A drone's satellite antenna rides on top of a thin folding mast, and this part joins the two. The mast is a carbon rod 4 mm across. The antenna weighs 21 g and has a flat underside 36 mm across, centred on the rod. Its cable leaves downward through a boss that begins 19.5 mm from that centre, so keep clear of it.

The antenna must sit square to the rod. A 5 g landing puts about 1 N on it, and people will knock it when packing. It is used outdoors in dry weather, and every gram up there loads the mast. 300 a year.

Rod and antenna share one axis, so a turned piece holds them square: bore and neck come from the same bar of 6061, with a flat flange on top.

The bore is 4.1 mm, which leaves 0.1 mm on the diameter for adhesive, and 10 mm deep. That gives about 126 mm² of bond, far more than 1 N needs, with length enough to guide the rod straight. The bore is blind, and 1.8 mm of metal remains above the drill's point, so the top face is whole.

The flange is 24 mm across and 1.5 mm thick. It offers 450 mm² for double-sided tape and ends 7.5 mm short of the cable boss. The neck is 6.5 mm across, a wall of 1.2 mm round the rod. A short cone joins neck and flange, where a knock on the antenna's rim bends the piece most.

CAD program (FreeCAD, mm):

```python
"""Antenna seat."""

import math
import FreeCAD as App
import Part
from FreeCAD import Vector

DRILL_POINT = 118
ROD_BOND = 0.1
MAST_D = 4
SEAT_D = 24
SEAT_T = 1.5
SEAT_NECK = 6.5
SEAT_H = 13
SEAT_DEPTH = 10


def section(points):
    """The half section of a turned piece, as (radius, z)."""
    corners = [Vector(x, 0, z) for x, z in points]
    return Part.Face(Part.makePolygon(corners + corners[:1]))


def point_length(diameter):
    return diameter / 2 / math.tan(math.radians(DRILL_POINT / 2))


r = (MAST_D + ROD_BOND) / 2
profile = section([(r, 0), (SEAT_NECK / 2, 0), (SEAT_NECK / 2, SEAT_H - SEAT_T - 1), (SEAT_NECK / 2 + 1, SEAT_H - SEAT_T), (SEAT_D / 2, SEAT_H - SEAT_T), (SEAT_D / 2, SEAT_H),
                   (0, SEAT_H), (0, SEAT_DEPTH + point_length(2 * r)), (r, SEAT_DEPTH)])
seat = profile.revolve(Vector(0, 0, 0), Vector(0, 0, 1), 360)

result = seat
Part.show(result)
```
